One sheet of a servo motor's rotor core.

- Datum: rotor axis.
- Core: 80 mm long, in four packs of 20 mm on one shaft seat of 43.04 mm. Each pack must sit 3.75° further round than the last, beyond whole poles, to smooth the torque. All sheets should be alike.
- Magnets: eight around each pack, inner radius 40.5 mm, 36° wide, 3.5 mm thick. They need placing round the core before their glue sets.
- Stator: its sheets, 0.5 mm thick and equal in number, have a 90 mm bore.
- Up to 6000 rpm with quick starts and stops, so low inertia helps.
- 1.6 million a year.

The stator's sheets lose a 90 mm round from their middle. This sheet measures 83 mm over its ribs, so it is stamped from that waste in the same die, in the same 0.5 mm electrical steel M400-50A. It costs no strip of its own.

Eight ribs, 6.2 mm wide and 1 mm high, stand between the magnets and place them. Eight 13 mm holes on a 60 mm circle take out weight. They lie under the middle of each pole, where the flux parts to either side and little crosses.

Four 3 mm holes on a 52 mm circle set the stagger. Each pack is turned by two poles plus 3.75°, and one rod then passes through a different hole in each. The 43 mm bore presses on to the shaft.

The part in CadQuery (millimetres):

```python
"""Rotor lamination."""

from math import cos, hypot, radians, sin
import cadquery as cq

SHEET = 0.5
POLES = 8
MAGNET_RINGS = 4
MAGNET_ARC = 36
STAGGER = 3.75
PACK_TURN = 2 * 360 / POLES + STAGGER
MAGNET_RIB_W, MAGNET_RIB_H = 6.2, 1
INDEX_D, INDEX_CIRCLE = 3, 52  # one rod through a different hole of each pack sets the stagger
CORE_D = 81
CORE_BORE = 43
LIGHTENING_D = 13
LIGHTENING_CIRCLE = 60


def turned(point, angle):
    """The point (x, y) turned about the origin."""
    x, y = point
    c, s = cos(radians(angle)), sin(radians(angle))
    return (x * c - y * s, x * s + y * c)


def on_circle(diameter, count, start=0):
    return [turned((diameter / 2, 0), start + 360 * k / count) for k in range(count)]


LIGHTENING_HOLES = on_circle(LIGHTENING_CIRCLE, POLES)
PACK_ANGLES = [k * PACK_TURN - (MAGNET_RINGS - 1) * STAGGER / 2 for k in range(MAGNET_RINGS)]
INDEX_HOLES = [turned((INDEX_CIRCLE / 2, 0), 180 / POLES - angle) for angle in PACK_ANGLES]


def core_outline():
    """Round seats for the magnets, with a rib between each two."""
    radius, half, pole = CORE_D / 2, MAGNET_RIB_W / 2, 180 / POLES
    arc = MAGNET_ARC / 2 - 1
    root = (radius - half * sin(radians(pole - arc))) / cos(radians(pole - arc))
    tip = radius + MAGNET_RIB_H
    rib = [(root, -half), (tip, -half), (tip, half), (root, half)]
    seat = (radius, 0)

    profile = cq.Workplane("XY").moveTo(*turned(seat, -arc))
    for k in range(POLES):
        middle = 2 * pole * k
        profile = profile.threePointArc(turned(seat, middle), turned(seat, middle + arc))
        for corner in rib:
            profile = profile.lineTo(*turned(corner, middle + pole))
        profile = profile.lineTo(*turned(seat, middle + 2 * pole - arc))
    return profile.close()


def is_rib_corner(edge):
    center = edge.Center()
    return hypot(center.x, center.y) > CORE_D / 2 + MAGNET_RIB_H


sheet = core_outline().extrude(SHEET)
sheet = sheet.edges("|Z").filter(is_rib_corner).fillet(SHEET / 2)

result = (
    sheet.faces(">Z")
    .workplane(origin=(0, 0, 0))
    .hole(CORE_BORE)
    .pushPoints(LIGHTENING_HOLES)
    .hole(LIGHTENING_D)
    .pushPoints(INDEX_HOLES)
    .hole(INDEX_D)
)
```
